This is the body of an oil-filled underwater thruster, with the oil at most 0.45 bar above the sea. All distances run from the front collar's shoulder. The collar enters with a 48 mm spigot, an O-ring at 3 to 6 mm and an M46 × 1 male thread at 10 to 18 mm. A bonded stator, 48 mm across, lies from 33 to 113 mm, with 43 mm windings 7 mm beyond each end. The removable tail has a 48 mm spigot, an O-ring at 124 to 127 mm, a 49.1 mm land from 129 mm to its shoulder at 136 mm, and three M3 threads in that land at 131.5 mm. Two steel bands hold the body in a cradle rolled for 56 mm. The 750 W motor sheds its heat to the sea through the body. We need 80 a year.

Balanced oil means that depth doesn't size the wall. Heat and sea water decide the material: 6061-T6 conducts well and takes hard anodising. It is turned, 56 mm outside for the cradle and 48 mm inside, which leaves 4 mm.

The stator slides in from the tail and stops on a shoulder at 33 mm, where the bore narrows to 46.4 mm. That still clears the 43 mm windings. Ahead of it lies the M46 × 1 thread, and then a plain 48 mm bore for the collar's O-ring.

The tail's O-ring must pass three screw holes without being cut. The mouth is therefore opened to 49.2 mm for 7 mm, and the ring, about 48.9 mm across on its spigot, passes slack. A 20° cone then squeezes it into the 48 mm bore. The wall is still 3.4 mm thick there, enough to sink the M3 heads.

The model, in build123d:

```python
"""Thruster housing. z runs from the thruster's nose toward its tail; the front collar's shoulder is at z = 62."""

from math import radians, tan
from build123d import *

BODY_D = 56
SPIGOT_D = 48
HOUSING_Z = 62
TAIL_Z = 198
COLLAR_THREAD, COLLAR_THREAD_Z = (46, 1), (72, 80)  # M46 x 1
STACK_Z = 95
TAIL_SCREW_Z = 193.5
LEAD_IN = 20
TAIL_RELIEF = (49.2, 7)
CLEAR = {3: 3.4, 4: 4.5, 5: 5.5, 6: 6.6, 8: 9}  # ISO 273
SUNK = {3: 6.72, 4: 8.96, 6: 13.44}  # heads of ISO 10642


def outline(points, plane=Plane.XY):
    """A polygon through (u, v); a third number rounds that corner."""
    with BuildSketch() as sketch:
        with BuildLine():
            Polyline(*[p[:2] for p in points], close=True)
        make_face()
        for u, v, r in [p for p in points if len(p) == 3]:
            fillet(sketch.vertices().sort_by_distance((u, v, 0))[0], r)
    return plane * sketch.sketch


def profile(*points):
    """Half the section of a turned piece, through (diameter, z)."""
    return outline([(p[0] / 2, *p[1:]) for p in points], Plane.XZ)


def mouth(bore, relief, z=0, way=1):
    """A tube's open end at z, inward. The O-rings pass the screw holes slack, and are squeezed by the cone behind them."""
    wide, depth = relief
    return [(d, z + way * along) for d, along in ((wide + 0.8, 0), (wide, 0.4), (wide, depth), (bore, depth + (wide - bore) / 2 / tan(radians(LEAD_IN))))]


def radial(r, z, count, start=0):
    """Places round the z axis that face outward."""
    return [Rot(0, 0, start + k * 360 / count) * Pos(r, 0, z) * Rot(0, 90, 0) for k in range(count)]


thread, (start, end) = COLLAR_THREAD[0], COLLAR_THREAD_Z
with BuildPart() as housing:
    revolve(profile((SPIGOT_D + 1, HOUSING_Z), (BODY_D - 1, HOUSING_Z), (BODY_D, HOUSING_Z + 0.5), (BODY_D, TAIL_Z - 0.5), (BODY_D - 1, TAIL_Z),
                    *mouth(SPIGOT_D, TAIL_RELIEF, TAIL_Z, -1), (SPIGOT_D, STACK_Z), (thread + 0.4, STACK_Z), (thread + 0.4, end), (thread, end),
                    (thread, start), (SPIGOT_D, start - 1), (SPIGOT_D, HOUSING_Z + 1.5)), Axis.Z)
    with Locations(*radial(BODY_D / 2 - 0.3, TAIL_SCREW_Z, 3, 60)):
        CounterSinkHole(CLEAR[3] / 2, SUNK[3] / 2, 6, 90)

result = housing.part
```
